- Core of a narrow, free-running wheel; four of them stand side by side on each caster axle of a 20 t cart.
- Tread: polyurethane, 20 mm thick, cured on to the core later. Finished diameter 350 mm.
- Bearings: two sealed ball bearings, 70 × 125 × 24 mm. A spacer 32 mm long lies between their inner rings, and a nut clamps inner rings and spacer together, 80 mm over all.
- The next wheel follows at a pitch of 84 mm and turns at its own speed.
- Load: 26 kN radial, plus side scrub as the caster swings. About 14 rpm.
- Concrete floor, dust, coolant splash.
- 480 a year.

With 480 a year and a round shape with a thin middle, a sand casting saves turning about a third of a solid disc to chips. Cast steel takes the knocks of floor joints.

The rim is 310 mm across, which leaves 20 mm for the tread, and 80 mm wide, so neighbours clear each other by 4 mm. A 24 mm web joins it to a 164 mm hub. The inner side of the rim and the hub's outside have 2° of draft, and 14 mm fillets run into the web, so the pattern draws and the metal fills. The web has no holes.

Rim, faces and bore are machined. The bearing seats are ground to 124.96 mm, a tight fit, because the outer rings turn under the load. The shoulder between them is 31.8 mm wide against the spacer's 32 mm. The nut therefore clamps only the inner rings. The first bearing is pressed up to the shoulder. The second is pressed on both its rings at once until its inner ring meets the spacer, and its outer ring then stops 0.2 mm short of the shoulder; pressed home, it would be preloaded. The tight seat also takes radial play: about three quarters of the 0.04 mm, or 0.03 mm, which is all that a bearing of normal clearance has (0.01 to 0.03 mm). The bearings must therefore be bought with clearance C3.

The model, in CadQuery:

```python
"""Caster wheel."""

from math import radians, tan
import cadquery as cq

CASTER_W = 80
CASTER_CORE = (310, CASTER_W, 270, 164, 24)
WHEEL_DRAFT = 2
WHEEL_FILLET = 14
LEAD_IN = 1
BALL_BEARING, CORE_BORE, BEARING_PLAY = (70, 125, 24), 115, 0.2  # 6214-2RS
CUP_BORE = BALL_BEARING[1] - 0.04  # P7


def half_section(*points):
    """A turned outline of (radius, z) points, to be revolved about Z."""
    return cq.Workplane("XZ").polyline(points).close()


def wheel_casting(core):
    """Rim, web and solid hub about Z."""
    rim, width, inside, hub, web = core
    half = width / 2
    lean = (half - web / 2) * tan(radians(WHEEL_DRAFT))
    return (
        both_ways([(rim / 2, half), (inside / 2 + lean, half), (inside / 2, web / 2), (hub / 2, web / 2), (hub / 2 - lean, half), (0, half)])
        .revolve(360, (0, 0, 0), (0, 1, 0))
        .edges()
        .filter(lambda e: abs(abs(e.Center().z) - web / 2) < 1)
        .fillet(WHEEL_FILLET)
    )


def both_ways(upper):
    """An outline about Z and its mirror image under z = 0."""
    return half_section(*[(r, -z) for r, z in reversed(upper)], *upper)


HUB_SHOULDER = CASTER_W / 2 - BALL_BEARING[2] - BEARING_PLAY / 2

r, half = CUP_BORE / 2, CASTER_W / 2
bore = both_ways(
    [(CORE_BORE / 2, HUB_SHOULDER), (r, HUB_SHOULDER), (r, half - LEAD_IN), (r + LEAD_IN, half), (0, half)]
).revolve(360, (0, 0, 0), (0, 1, 0))

result = wheel_casting(CASTER_CORE).cut(bore)
```
